- Foot of a ball screw drive on a robot arm. It ties screw, guide rods, motor and pivot together.
- Datum: the crossing of screw axis (z, up) and pivot axis (y).
- Screw: two 15 × 35 × 11 thrust bearings from z = 37 upward, held by a retainer with four M4 on a 44 mm circle.
- Two Ø20 guide rods at x = ±37, screwed in from z = 37.
- Motor lid under z = −80: Ø36 pilot, four M6 at 84 × 40. A Ø30 coupling lies at z = −66 to −26; its clamp screws need a key from the side away from the pivot.
- Pivot flange at y = 32: Ø25 spigot, four M5 on a 47 mm circle.
- A spine with M8 screws at z = −58 and 8 stands at +x on one drive, at −x on the other.
- Screw and rods together pull with 2.2 kN along z, at y = 25. Two a year.

So many faces must be true to one screw axis that I mill the block from solid 6061. It is 114 × 64 mm and runs from z = −80 to 62.

From the top come the Ø35 bearing seat and the two rod seats, all 25 mm deep, with 9.5 mm of metal between them. M10 threads under the rods take their studs. From below, a Ø36 pocket pilots the lid and gives the coupling 3 mm all round.

A window on the side away from the pivot lets a key reach the clamp screws. Its 42 × 44 mm rim is sunk 2 mm for a flush guard, on a pad raised 4 mm.

The pull acts 7 mm from the pivot's face, which makes only 15 N·m there. Two of the M5 screws, 33 mm from the other pair, take about 230 N each. Both ends are tapped for the spine, so one program makes the block for either drive.

The part in CadQuery (millimetres):

```python
"""Lower block. Tapped for the spine at both ends, so that one piece serves the near and the far drive."""

import cadquery as cq

PITCH = {3: 0.5, 4: 0.7, 5: 0.8, 6: 1, 8: 1.25, 10: 1.5, 12: 1.75, 16: 2}
LEAD_IN = 0.5
THRUST_BEARING = (15, 35, 11)
TRUNNION_D = 25
TRUNNION_SCREW_R = 23.5
GUIDE_D = 20
GUIDE_X = 37
BLOCK_L, BLOCK_W, BLOCK_FOOT, BLOCK_STEP, BLOCK_TOP, BLOCK_NECK = 114, 64, -80, 32, 62, (104, 56)
BLOCK_PAD_W, BLOCK_PAD_TOP, BLOCK_PAD_R, BLOCK_PAD_T = 68, 28, 20, 4
BLOCK_FACE = BLOCK_W / 2 + BLOCK_PAD_T
BLOCK_WINDOW, BLOCK_WINDOW_R, BLOCK_WINDOW_Z = (42, 44), 9, -46
BLOCK_THROAT, BLOCK_THROAT_DEPTH, BLOCK_PILOT, BLOCK_PILOT_DEPTH, BLOCK_BORE = (22, 40), 24, 36, 58, 30
GUARD_T = 2
GUARD_SCREW_X = 16
THRUST_SEAT = BLOCK_TOP - 25
RETAINER_SCREW_R = 22
SPINE_SCREWS = (-58, 8)
LID_BLOCK_SCREWS = (84, 40)

SIDES = (-1, 1)


def round_cut(places, *steps):
    """A hole down from each location, by its (diameter, depth) steps."""
    section = [(0, 0)] + [(d / 2, -depth) for d, depth in steps]
    if steps[-1][0]:
        section.append((0, -steps[-1][1]))
    tool = cq.Workplane("XZ").polyline(section).close().revolve(360, (0, 0, 0), (0, 1, 0)).val()
    return places.eachpoint(lambda loc: tool.moved(loc), True)


def bore(places, d, depth, lead=0.0):
    return round_cut(places, *([(d + 2 * lead, 0)] if lead else []), (d, lead), (d, depth))


def tapped_hole(places, d, depth):
    core, drilled = d - PITCH[d], depth + 2 * PITCH[d]
    return round_cut(places, (d, 0), (d, depth), (core, depth), (core, drilled), (0, drilled + 0.3 * core))


part = (
    cq.Workplane("XY", origin=(0, 0, BLOCK_FOOT))
    .rect(BLOCK_L, BLOCK_W)
    .extrude(BLOCK_STEP - BLOCK_FOOT)
    .edges("|Z")
    .fillet(7)
)
neck = cq.Workplane("XY", origin=(0, 0, BLOCK_STEP)).slot2D(*BLOCK_NECK).extrude(BLOCK_TOP - BLOCK_STEP)
pad = (
    cq.Workplane("XZ", origin=(0, -BLOCK_W / 2, (BLOCK_FOOT + BLOCK_PAD_TOP) / 2))
    .rect(BLOCK_PAD_W, BLOCK_PAD_TOP - BLOCK_FOOT)
    .extrude(BLOCK_PAD_T)
    .edges("|Y and >Z")
    .fillet(BLOCK_PAD_R)
)
part = part.union(neck).union(pad)

for size, depth in ((BLOCK_WINDOW, GUARD_T), (BLOCK_THROAT, BLOCK_THROAT_DEPTH)):  # the guard's seat, and the way to the coupling's screws
    part = part.cut(
        cq.Workplane("XZ", origin=(0, -BLOCK_FACE, BLOCK_WINDOW_Z))
        .rect(*size)
        .extrude(-depth)
        .edges("|Y")
        .fillet(BLOCK_WINDOW_R)
    )

guard_seat = cq.Workplane("XZ", origin=(0, GUARD_T - BLOCK_FACE, BLOCK_WINDOW_Z))
part = part.cut(tapped_hole(guard_seat.pushPoints([(s * GUARD_SCREW_X, 0) for s in SIDES]), 3, 8))

top = cq.Workplane("XY", origin=(0, 0, BLOCK_TOP))
foot = cq.Workplane(cq.Plane(origin=(0, 0, BLOCK_FOOT), xDir=(1, 0, 0), normal=(0, 0, -1)))
thrust_seat = cq.Workplane("XY", origin=(0, 0, THRUST_SEAT))
guides = [(s * GUIDE_X, 0) for s in SIDES]
part = (
    part.cut(bore(top, THRUST_BEARING[1], BLOCK_TOP - THRUST_SEAT, LEAD_IN))
    .cut(bore(top, BLOCK_BORE, BLOCK_TOP - BLOCK_WINDOW_Z))
    .cut(bore(foot, BLOCK_PILOT, BLOCK_PILOT_DEPTH, LEAD_IN))
    .cut(bore(top.pushPoints(guides), GUIDE_D, BLOCK_TOP - THRUST_SEAT, LEAD_IN))
    .cut(tapped_hole(thrust_seat.pushPoints(guides), 10, 16))
    .cut(tapped_hole(top.polarArray(RETAINER_SCREW_R, 45, 360, 4), 4, 12))
    .cut(tapped_hole(foot.rarray(*LID_BLOCK_SCREWS, 2, 2), 6, 14))
)

for s in SIDES:
    end = cq.Workplane(cq.Plane(origin=(s * BLOCK_L / 2, 0, 0), xDir=(0, 0, 1), normal=(s, 0, 0)))
    part = part.cut(tapped_hole(end.pushPoints([(z, 0) for z in SPINE_SCREWS]), 8, 17))

back = cq.Workplane("ZX", origin=(0, BLOCK_W / 2, 0))
part = part.cut(bore(back, TRUNNION_D, 6, LEAD_IN)).cut(
    tapped_hole(back.polarArray(TRUNNION_SCREW_R, 45, 360, 4), 5, 12)
)

result = part
```
